This piece forms the ceiling, rear wall and stepped floor of a refrigerator's chamber. Foam fills the space behind it. Points are (back from the cabinet's front, up from the floor); left and right are from the centreline.
- Two side panels, inner faces 264 out, have 16 mm flanges that lie behind this piece along the profile (2, 1495), (512, 1495), (512, 225), (305, 225), (305, 123), (2, 123).
- Plastic tubes, 20 outside and 17 bore, butt against its back: in the ceiling 20 left at 470 back and 150 right at 32 back; in the step on the centreline at 448 back and 229 right at 496 back.
- 3.5 mm tapping screws: ceiling, 0 and ±245 at 256 back, ±233 at 32 back; rear wall, ±190 at 332 and 540 up, ±234 at 261, 791 and 1,321 up.
- Melt water, detergent, 70% ethanol.
- 3,000 a year.

Water lands on the floor and the step, so no seam should cross them. I make ceiling, rear wall, step, riser and floor from one strip with four bends. The only seams left are the two along the side panels, where a bead of sealant can reach.

The strip is 0.6 mm steel, laser-cut, folded, spot-welded to the side panels' flanges and powder-coated. Foam supports it from behind. It is about 2.4 m long before folding and 526.8 mm wide, which leaves 0.6 mm to each side panel and laps the flanges by some 15 mm.

The four tube holes are 17.4 mm. That clears the 17 mm bore but still gives each 20 mm tube a rim of sheet to butt and be glued against, so foam stays out. Screw holes are 2.7 mm, for 3.5 mm tapping screws to cut their own thread.

The part in build123d (millimetres):

```python
"""Liner."""

from build123d import *

Y = Vector(0, 1, 0)
Z = Vector(0, 0, 1)
CUT = Mode.SUBTRACT
HANDS = (-1, 1)
SKIN = 0.6
PANEL = 0.8
PLATE = 1
WALL_X, FLOOR_Z, CEILING_Z, REAR_Y = 264, 123, 1495, 512
STEP_Y, STEP_Z = 305, 225
LINER_Y = 2
SLEEVE_D = 20
SLEEVE_WALL = 1.5
PILOT = 2.7
DUCT_Y = 432
WEB_X = 245
DUCT_LEVELS = [1321 - 530 * k for k in range(3)]
HOOD_RUN = 164
HOOD_FOOT = Vector(0, DUCT_Y - PANEL, CEILING_Z - PANEL - HOOD_RUN)
LIGHT_Y, LIGHT_LENGTH = 32, 480
COIL_Z = 436
COIL_X = 177
DROP = Vector(229, 496, 92)
DRAIN = (0, 448)
ROOF_SLEEVES = [(-20, 470), (150, LIGHT_Y)]
COIL_SCREWS = [(s * (COIL_X + 13), REAR_Y - PLATE, COIL_Z + t * 104) for s in HANDS for t in HANDS]
RAIL_SCREWS = [(s * (WEB_X - 11), REAR_Y - PLATE, z) for s in HANDS for z in DUCT_LEVELS]
CEILING_SCREWS = [(s * 245, HOOD_FOOT.Y - HOOD_RUN - 11, CEILING_Z - PANEL) for s in (-1, 0, 1)]
LIGHT_SCREWS = [(s * (LIGHT_LENGTH / 2 - 7), LIGHT_Y, CEILING_Z - 2) for s in HANDS]
STEP_SLEEVES = [(DROP.X, DROP.Y), DRAIN]


def at(point, up=Z, along=None):
    """A place whose z points along up."""
    return Plane(point, x_dir=along, z_dir=up).location


def pierce(places, axis, d, reach=5):
    """Holes through whatever lies within reach of each place."""
    with Locations(*[at(p, axis) for p in places]):
        Cylinder(d / 2, 2 * reach, mode=CUT)


def folded(plane, corners, t, start, end):
    """Bent sheet: the metal lies left of the line through the corners, and each inside radius is t."""
    axis, points = Vector(*map(abs, plane.z_dir)), [Vector(c) for c in corners]
    radii = [2 * t if (b - a).cross(c - b).Z > 0 else t for a, b, c in zip(points, points[1:], points[2:])]
    left = [Z.cross(b - a).normalized() for a, b in zip(points, points[1:])]
    inner = [p + (m + n) * (t / (1 + m.dot(n))) for p, m, n in zip(points, left[:1] + left, left + left[-1:])]
    with BuildSketch(Plane(axis * start, plane.x_dir, plane.z_dir)) as section:
        Polygon(*points, *reversed(inner), align=None)
        for corner, radius in zip(points[1:-1] + inner[1:-1], radii + [3 * t - r for r in radii]):
            fillet(section.vertices().sort_by_distance(corner)[0], radius)
    extrude(section.sketch, end - start, dir=axis)


LINER = [(LINER_Y, CEILING_Z), (REAR_Y, CEILING_Z), (REAR_Y, STEP_Z), (STEP_Y, STEP_Z), (STEP_Y, FLOOR_Z), (LINER_Y, FLOOR_Z)]

with BuildPart() as liner:
    folded(Plane.YZ, LINER, SKIN, SKIN - WALL_X, WALL_X - SKIN)
    pierce([(*p, CEILING_Z) for p in ROOF_SLEEVES] + [(*p, STEP_Z) for p in STEP_SLEEVES], Z, SLEEVE_D - 2 * SLEEVE_WALL + 0.4)  # the sleeves butt against its back
    pierce(CEILING_SCREWS + LIGHT_SCREWS, Z, PILOT)
    pierce(COIL_SCREWS + RAIL_SCREWS, Y, PILOT)

result = liner.part
```
